- Carries the wrist of a palletizing robot, 1,370 mm ahead of the elbow axis. Offsets below are from its middle plane.
- Elbow reducer: flange seat 40 to the far side, 260 pilot, twenty-four M10 on a 276 circle, 295 flange. It runs in grease.
- Elbow motor: face 58 to the near side, 114.3 spigot, four M12 on a 200 circle.
- Wrist: two 30208 taper bearings, 80 across, between cheeks 142 apart. They bring 2.2 kN of weight, and up to 5 kN along the arm.
- End stops: two screwed-in buffers, 26 across, axes 83 to the far side, meet a pad on the lower arm at 75° folded and 112° open, counted from square to that arm. In a crash they crush at about 75 kN.
- Leads enter through a 63 hole on the far side and leave by two 50 holes, to the motor and to the wrist.
- Limit switch: M18 barrel through the far wall, 200 from the elbow axis and 36° above the line to the wrist, with two M5 34 apart. It stops the drives when the arm is 22° above the level.
- Every 10 kg at the wrist end costs the elbow 134 N m.
- 150 needed yearly.

A light hollow beam is the answer to the last-but-one point. I cast it in A356 round a core, treat it to T6 and mill the seats. It is 130 wide and tapers from a 344 hub to a 116 end, with 12 walls. At mid length the wrist's load stresses it to only about 5 MPa, so the walls are there for stiffness and sound casting. Inside corners have R 6, which keeps them little thicker than the wall.

In the hub a wall 30 thick carries the motor, whose shaft reaches the reducer through the spigot's bore. The motor's threads end inside the wall, so no grease creeps out along them. The reducer's bore has a 20° lead-in for its O-ring.

The wrist eye is 134 wide, 4 clear of each cheek, and has a circlip groove behind each bearing. Two lugs on the far side back the buffers, with a thicker wall under the front one. Three round holes in the far wall let the core out.

The model, in CadQuery:

```python
"""Forearm. The origin is on the elbow axis, in the middle plane; x runs to the wrist, y up and z to the near side.

Names that end in _Y, and the y of stops and lugs, count from the middle plane to the far side, which is -z here.
Motors and reducers 2 and 3 are the shoulder's and the elbow's.
"""

import math
import cadquery as cq

FOREARM = 1370
MOTOR_3_Y = -58  # face of motor 3
OUTPUT_Y = 105  # output faces of reducers 2 and 3
DRAFT = 1.5
LEAD_IN = 0.5
RING_LEAD = (3, 20)  # long, degrees: the way into a bore for an O-ring or a seal, ISO 3601-2
FIT = 0.04  # under the diameter of a bore that takes a bearing's ring, a seal or a cap
GAUGE = (6, 10)  # a reamed hole on each side of every axis takes a gauge with two pins, which sets its zero
COARSE = {3: 0.5, 4: 0.7, 5: 0.8, 6: 1, 8: 1.25, 10: 1.5, 12: 1.75, 16: 2, 20: 2.5}
UP = cq.Vector(0, 0, 1)
DOWN = cq.Vector(0, 0, -1)
AHEAD = cq.Vector(1, 0, 0)

MOTOR_SPIGOT, MOTOR_CIRCLE, MOTOR_SCREW = 114.3, 200, 12
REDUCER_CASE, REDUCER_FLANGE, REDUCER_FLANGE_Z = 260, 295, 65
CASE_CIRCLE, CASE_SCREW, CASE_COUNT = 276, 10, 24
PILOT_LONG = 18
MOTOR_WALL = 30
MOTOR_THREAD = 18
BEARING_OUTER, BEARING_WIDE, CLIP, CLIP_GROOVE = 80, 19.75, 2.5, 83.5  # 30208, with its DIN 472 circlip
GROOVE_PLAY = 0.15
SMALL_CAP = (90, 62)
SMALL_CAP_BORE = SMALL_CAP[1] - FIT
GLAND, SMALL_GLAND = (63, 94, 78), (50, 80, 65)  # split cable glands: hole, flange, screw circle; a plug passes the open hole beside the other leads
GLAND_THREAD = (5, 15)
ELBOW_BUFFER = (26, 36)
BUFFER_STUD = (12, 16)
PLUG_PORT = 10
DOUBLER = (14, 20)
ELBOW_PAD = [(-40, -201), (23, -201), (19, -164), (-21, -164)]
FOREARM_WIDE, FOREARM_WALL, FOREARM_EDGE = 130, 12, 14
FOREARM_CORNER = 6  # inside, so that the corners are little thicker than the wall, and freeze with it
HUB_D, HUB_FACE, FOREARM_EYE, EYE_WIDE = 344, 300, 116, 134
FOREARM_TOP, FOREARM_BELLY = 9000, 3850  # radii of its edges
FOREARM_PADS = [(273, 48, 30, 58, 36), (201, -48, 0, 32, 32), (651, 5, 90, 66, 34), (1037, 1, 0, 68, 36)]  # x, y, slant, long, wide
PAD_HIGH, BELLY_PAD = 3, (1090, 1220, 28)  # x from and to, half its width
FOREARM_CORES, FOREARM_INLET = [(520, 36), (800, 38), (1080, 27)], (620, 50)  # the inlet stays clear of the lower arm's sweep
MOTOR_OUTLET, WRIST_OUTLET, BELLY_SUNK = 225, (980, 30), 2  # below, to motor 3; on the far face
FOREARM_PORTS, FOREARM_DRAINS = [(0, -112), (0, 112)], (64, 150)  # radius and angle from the wrist pivot
ELBOW_STOPS, ELBOW_TOUCH = (-75, 112), (17, 83)  # the elbow's angles at which the lower arm's pad meets a buffer; how far along the pad's flank, and at which y
ELBOW_LUG, LUG_ROOTS = (56, 38), (FOREARM_WIDE / 2 - 1, 40)  # long, wide; y at which the front and the rear lug start
LUG_CORNER = 4
STOP_POST = (200, 63)
SWITCH_ANGLE = 36
SWITCH = (18, 32, 30)
SWITCH_SCREW = 17
TOOLING_HOLE = 7
WRIST_SHOULDER = 57
LEAN = math.tan(math.radians(DRAFT))


def polar(radius, angle, about=(0, 0)):
    return about[0] + radius * math.cos(math.radians(angle)), about[1] + radius * math.sin(math.radians(angle))


def circle_of(across, count):
    """Evenly spaced places; the first lies half a step off the x axis."""
    return [polar(across / 2, (180 + 360 * k) / count) for k in range(count)]


def belt(wheels, z):
    """The wire of a belt laid anticlockwise round wheels (x, y, radius); a negative radius presses in from outside."""
    spans = []
    for (x0, y0, r0), (x1, y1, r1) in zip(wheels, wheels[1:] + wheels[:1]):
        normal = math.degrees(math.atan2(y1 - y0, x1 - x0) - math.acos(round((r0 - r1) / math.hypot(x1 - x0, y1 - y0), 9)))
        spans.append((polar(r0, normal, (x0, y0)), polar(r1, normal, (x1, y1)), normal))
    edges = []
    for (x, y, r), (_, comes, first), (goes, onward, last) in zip(wheels, spans[-1:] + spans, spans):
        sweep_angle = (last - first) % 360 if r > 0 else -((first - last) % 360)
        straight = math.dist(goes, onward) > 0.05
        stops = (comes, polar(r, first + sweep_angle / 2, (x, y)), goes if straight else onward)
        edges.append(cq.Edge.makeThreePointArc(*[cq.Vector(*p, z) for p in stops]))
        if straight:
            edges.append(cq.Edge.makeLine(cq.Vector(*goes, z), cq.Vector(*onward, z)))
    return cq.Wire.assembleEdges(edges)


def bends(corners, r):
    """The wheels that round off the corners (x, y) of a polygon."""
    corners = [cq.Vector(x, y, 0) for x, y in corners]
    wheels = []
    for before, corner, after in zip(corners[-1:] + corners[:-1], corners, corners[1:] + corners[:1]):
        a, b = (corner - before).normalized(), (after - corner).normalized()
        centre = corner + (b - a).normalized() * (r / math.sqrt((1 + a.dot(b)) / 2))
        wheels.append((centre.x, centre.y, r))
    return wheels


def flank(a, b, radius):
    """The wheel that touches wheels a and b, on the way from a to b: it bulges, or is hollow if its radius is negative."""
    to_a, to_b, apart = abs(radius - a[2]), abs(radius - b[2]), math.dist(a[:2], b[:2])
    swing = math.degrees(math.acos((to_a**2 + apart**2 - to_b**2) / (2 * to_a * apart)))
    return (*polar(to_a, math.degrees(math.atan2(b[1] - a[1], b[0] - a[0])) + math.copysign(swing, radius), a), radius)


def slimmer(wheels, by):
    return [(x, y, r - by) for x, y, r in wheels]


def tapered(wheels, start, end, taper=DRAFT):
    """The inside of a belt drawn out from start to end, with draft."""
    by = abs(end - start) * math.tan(math.radians(taper))
    return cq.Workplane(obj=cq.Solid.makeLoft([belt(wheels, start), belt(slimmer(wheels, by), end)], True))


def drafted(wheels, high, edge=0):
    """The inside of a belt drawn out to both sides of a mould's parting, with draft. edge rounds the ends."""
    half = tapered(wheels, 0, high)
    if edge:
        half = half.faces(">Z").edges().fillet(edge)
    return half.mirror("XY", union=True)


def disc(across, start, end, at=(0, 0)):
    return cq.Workplane("XY", origin=(*at, start)).circle(across / 2).extrude(end - start)


def turned(*profile):
    """A solid of revolution about Z from corners (diameter, z)."""
    return cq.Workplane("XZ").polyline([(d / 2, z) for d, z in profile]).close().revolve(360, (0, 0), (0, 1))


def seat(across, mouth, floor, at=(0, 0), lead=(LEAD_IN, 45)):
    """The room of a bored seat, with its lead-in."""
    way, wide = math.copysign(1, floor - mouth), across + 2 * lead[0] * math.tan(math.radians(lead[1]))
    room = turned((0, mouth - 5 * way), (wide, mouth - 5 * way), (wide, mouth), (across, mouth + lead[0] * way), (across, floor), (0, floor))
    return room.translate((*at, 0))


def level(places, z):
    return [(x, y, z) for x, y in places]


def holes(mouths, along, d, depth, kind="drilled", fine=0):
    """Like holes, from their mouths along one way. kind: drilled, flat (a counterbore or spot face), reamed or tapped."""
    drill, deep = d, depth
    if kind == "tapped":
        pitch = fine or COARSE[d]
        drill, deep = round(d - pitch + 0.01, 1), depth + 3 * pitch
    elif kind == "reamed":
        drill, deep = d - 0.2, depth + 0.6
    point = [(drill, depth), (drill, deep)] if drill != d else []
    tip = 0 if kind == "flat" else drill / 2 / math.tan(math.radians(59))
    tool = turned((0, -1), (d, -1), (d, depth), *point, (0, deep + tip)).val()
    places = [cq.Location(cq.Plane(cq.Vector(mouth), None, along)) for mouth in mouths]
    return cq.Workplane(obj=cq.Compound.makeCompound([tool.moved(place) for place in places]))


def gland_holes(size, plane, wall, sunk=0):
    """The hole and threads for a gland, and its seat if that is sunk in the wall; the plane looks into the wall."""
    threads = [plane.toWorldCoords((x, y, sunk)) for x, y in circle_of(size[2], 4)]
    tools = [holes([plane.origin], plane.zDir, size[0], wall, "flat"), holes(threads, plane.zDir, *GLAND_THREAD, "tapped")]
    if sunk:
        tools.append(holes([plane.origin], plane.zDir, size[1] + 2, sunk, "flat"))
    return tools


FLANGE_Y = OUTPUT_Y - REDUCER_FLANGE_Z  # seats of the case flanges of reducers 2 and 3
HUB, EYE = (0, 0, HUB_D / 2), (FOREARM, 0, FOREARM_EYE / 2)
FOREARM_WHEELS = [HUB, flank(HUB, EYE, -FOREARM_BELLY), EYE, flank(EYE, HUB, FOREARM_TOP)]
WRIST_CLIP = WRIST_SHOULDER - BEARING_WIDE - CLIP / 2
FOREARM_INSIDE = FOREARM_WIDE / 2 - FOREARM_WALL


def elbow_seat(start, end, elbow, way):
    """Where a buffer stands on the forearm, with x toward the flank of the lower arm's pad that it meets at that angle."""
    along = math.degrees(math.atan2(end[1] - start[1], end[0] - start[0]))
    toward = along + way * 90
    x, y = polar(-ELBOW_BUFFER[1], toward, polar(ELBOW_TOUCH[0], along, start))
    at = polar(math.hypot(x, y), math.degrees(math.atan2(y, x)) - elbow)
    return cq.Plane(cq.Vector(*at, 0), cq.Vector(*polar(1, toward - elbow), 0), UP)


ELBOW_SEATS = [elbow_seat(ELBOW_PAD[2], ELBOW_PAD[1], ELBOW_STOPS[0], -1), elbow_seat(ELBOW_PAD[3], ELBOW_PAD[0], ELBOW_STOPS[1], 1)]


def elbow_lug(k, wider=0):
    """Plan of the lug behind a buffer, as the wheels at its corners."""
    rear, front, side = LUG_CORNER - ELBOW_LUG[0], -LUG_CORNER, ELBOW_LUG[1] / 2 - LUG_CORNER
    corners = [ELBOW_SEATS[k].toWorldCoords(p) for p in ((rear, -side), (front, -side), (front, side), (rear, side))]
    return [(p.x, p.y, LUG_CORNER + wider) for p in corners]


def on_flank(wheel, x):
    """The place on the forearm's belly or back at x, and the way into the metal there."""
    cx, cy, r = wheel
    rise = math.sqrt(r * r - (x - cx) ** 2)
    return (x, cy + rise, 0), ((cx - x) / r, -rise / r, 0)


near = FOREARM_WIDE / 2

# the casting
arm = drafted(FOREARM_WHEELS, near, FOREARM_EDGE)
for x, y, slant, long, wide in FOREARM_PADS:
    pad = cq.Workplane("XY", origin=(x, y, near - 1))
    pad = pad.circle(wide / 2) if long == wide else pad.slot2D(long, wide, slant)
    arm = arm.union(pad.extrude(PAD_HIGH + 1).faces(">Z").edges().fillet(1.5))
(x0, y0, _), (x1, y1, _) = (on_flank(FOREARM_WHEELS[1], x)[0] for x in BELLY_PAD[:2])
arm = arm.union(drafted(bends([(x0, y0 + 5), (x0, y0 - PAD_HIGH), (x1, y1 - PAD_HIGH), (x1, y1 + 5)], 2), BELLY_PAD[2]))
boss, boss_high = FOREARM_EYE - 12, EYE_WIDE / 2
boss_end = boss - 2 * boss_high * LEAN
arm = arm.union(turned((0, -boss_high), (boss_end, -boss_high), (boss, 0), (boss_end, boss_high), (0, boss_high)).translate((FOREARM, 0, 0)))
for k, root in enumerate(LUG_ROOTS):
    arm = arm.union(tapered(elbow_lug(k), -root, -ELBOW_TOUCH[1] - ELBOW_BUFFER[0] / 2 - 1))

# The hollow beam, and the gear room in the hub
beam = (
    drafted(slimmer(FOREARM_WHEELS, FOREARM_WALL), FOREARM_INSIDE, FOREARM_CORNER)
    .cut(tapered(elbow_lug(0, DOUBLER[1]), -FOREARM_INSIDE - 1, DOUBLER[0] - FOREARM_INSIDE, 5))
    .cut(disc(HUB_D - 4, -FOREARM_WIDE, FOREARM_WIDE))
    .cut(disc(FOREARM_EYE + 4, -FOREARM_WIDE, FOREARM_WIDE, EYE[:2]))
)
gear_room = disc(REDUCER_CASE - 5, -near - 1, -MOTOR_3_Y - MOTOR_WALL).faces(">Z").edges().fillet(3)
arm = arm.cut(beam).cut(gear_room)

# bored seats
arm = (
    arm.cut(disc(HUB_FACE, -MOTOR_3_Y, near + 1))
    .cut(disc(MOTOR_SPIGOT, 0, near))
    .cut(disc(REDUCER_FLANGE + 5, -near - 1, -FLANGE_Y))
    .cut(seat(REDUCER_CASE, -FLANGE_Y, PILOT_LONG + 2 - FLANGE_Y, lead=RING_LEAD))
)
for at in FOREARM_CORES:
    arm = arm.cut(seat(SMALL_CAP_BORE, -near, FOREARM_WALL + 1 - near, at))
half_groove = (CLIP + GROOVE_PLAY) / 2
for way in (-1, 1):
    arm = arm.cut(seat(BEARING_OUTER - FIT, way * EYE_WIDE / 2, 0, EYE[:2]))
    arm = arm.cut(disc(CLIP_GROOVE, way * WRIST_CLIP - half_groove, way * WRIST_CLIP + half_groove, EYE[:2]))

# holes and threads
inlet, wrist_outlet = (cq.Plane(cq.Vector(*at, -near), AHEAD, UP) for at in (FOREARM_INLET, WRIST_OUTLET))
belly_outlet, belly_way = on_flank(FOREARM_WHEELS[1], MOTOR_OUTLET)
motor_outlet = cq.Plane(cq.Vector(*belly_outlet), UP, cq.Vector(*belly_way))
switch_x, switch_y = polar(STOP_POST[0], SWITCH_ANGLE)
tools = [
    holes(level(circle_of(CASE_CIRCLE, CASE_COUNT), -FLANGE_Y), UP, CASE_SCREW, 25, "tapped"),
    holes(level(circle_of(MOTOR_CIRCLE, 4), -MOTOR_3_Y), DOWN, MOTOR_SCREW, MOTOR_THREAD, "tapped"),
    *gland_holes(GLAND, inlet, FOREARM_WALL + 2),
    *gland_holes(SMALL_GLAND, wrist_outlet, FOREARM_WALL + 2),
    *gland_holes(SMALL_GLAND, motor_outlet, FOREARM_WALL + 5, BELLY_SUNK),
    holes([(0, -HUB_D / 2, 0)], cq.Vector(0, 1, 0), *GAUGE, "reamed"),
    holes(level(FOREARM_PORTS, -MOTOR_3_Y), DOWN, PLUG_PORT, MOTOR_WALL + 2, "tapped", 1),
    holes([(switch_x, switch_y, -near)], UP, SWITCH[0] + 1, FOREARM_WALL + 2),
    holes([(switch_x + a * SWITCH_SCREW, switch_y, -near) for a in (-1, 1)], UP, 5, FOREARM_WALL + 3, "tapped"),
]
drains = [polar(FOREARM_DRAINS[0], a * FOREARM_DRAINS[1], EYE) for a in (-1, 1)]
for side, into in ((near, DOWN), (-near, UP)):
    tools.append(holes(level(drains, side), into, TOOLING_HOLE, FOREARM_WALL + 6))
for place, root in zip(ELBOW_SEATS, LUG_ROOTS):
    mouth = place.toWorldCoords((-LEAN * (ELBOW_TOUCH[1] - root), 0, -ELBOW_TOUCH[1]))
    tools.append(holes([mouth], UP * LEAN - place.xDir, BUFFER_STUD[0], BUFFER_STUD[1] + 3, "tapped"))
for tool in tools:
    arm = arm.cut(tool)

result = arm
```
